In a self-centring switch, a wheel pushes a roller outward against a spring. The slide carries the roller and passes the spring's force to it. There are two in each switch: 120,000 a year.

Distances are from the wheel's axis, along the travel:
- The roller is a 4 mm dowel pin, 10 mm long, lying across the travel. Its axis moves from 9.85 to 14.54 mm and it must be free to turn.
- The spring is 10.5 mm across. Its inner end sits at 13.35 mm when the roller is at 9.85, and it presses with 26 to 71 N.
- The channel is 14.1 mm square at its narrowest and ends at 26.8 mm; only the spring goes on beyond.
- The wheel also pushes sideways as it turns, so the slide must not jam.
- It is greased once, for 500,000 strokes.

Acetal slides well on nylon with little grease, so the slide needs no liners. It is a block 13.8 mm square, with at least 0.15 mm of play a side, and fills the channel so that it can't tilt far.

Its length is 11.5 mm from the roller's axis. At full lift it ends at 14.54 + 11.5 = 26.04 mm, about 0.7 mm before the channel does.

The roller lies half sunk in a round seat, 4.15 mm across and 10.3 long, where it can turn. From the other end a pocket, 11.1 mm wide, takes the spring and keeps it straight. Its floor is 3.5 mm from the roller's axis, which leaves 1.5 mm of acetal between spring and roller.

The mould opens along the travel, so seat and pocket need no side cores. The draft narrows the block slightly toward the spring.

The part in FreeCAD (millimetres):

```python
"""Slide. Its origin lies on the roller's axis, and Z runs outward."""

import math

import FreeCAD as App
import Part
from FreeCAD import Vector

DRAFT = 0.8
PLAY = 0.15  # a side, between mouldings
ROLLER_D = 4
ROLLER = 10
SLIDE_W, SLIDE_L, SLIDE_SEAT = 13.8, 11.5, 3.5
SLIDE_R = 1  # corners, at the base
RETURN_SPRING = {"wire": 1.4, "outer": 10.5, "active_coils": 5.5, "free_length": 20.7}  # 26 to 71 N; wire EN 10270-1 DH

Z = Vector(0, 0, 1)
slope = math.tan(math.radians(DRAFT))

roller_seat = Part.makeCylinder(
    (ROLLER_D + PLAY) / 2,
    ROLLER + 2 * PLAY,
    Vector(0, ROLLER / 2 + PLAY, -PLAY / 2),
    Vector(0, -1, 0),
)

# Two crossed drafted blocks, with a quarter cone in each corner
base = SLIDE_W / 2
top = base - SLIDE_L * slope
c = base - SLIDE_R
profile = Part.makePolygon([
    Vector(-base, c, 0),
    Vector(base, c, 0),
    Vector(top, c, SLIDE_L),
    Vector(-top, c, SLIDE_L),
    Vector(-base, c, 0),
])
block = Part.Face(profile).extrude(Vector(0, -2 * c, 0))
corner = Part.makeCone(SLIDE_R, SLIDE_R - SLIDE_L * slope, SLIDE_L, Vector(c, c, 0), Z, 90)
slide = block.multiFuse(
    [block.rotated(Vector(), Z, 90)]
    + [corner.rotated(Vector(), Z, angle) for angle in (0, 90, 180, 270)]
).removeSplitter()

spring_r = RETURN_SPRING["outer"] / 2 + 0.3
spring_depth = SLIDE_L - SLIDE_SEAT
spring_seat = Part.makeCone(
    spring_r - spring_depth * slope, spring_r, spring_depth, Vector(0, 0, SLIDE_SEAT)
)

slide = slide.cut(spring_seat).cut(roller_seat).removeSplitter()

result = slide
Part.show(result)
```
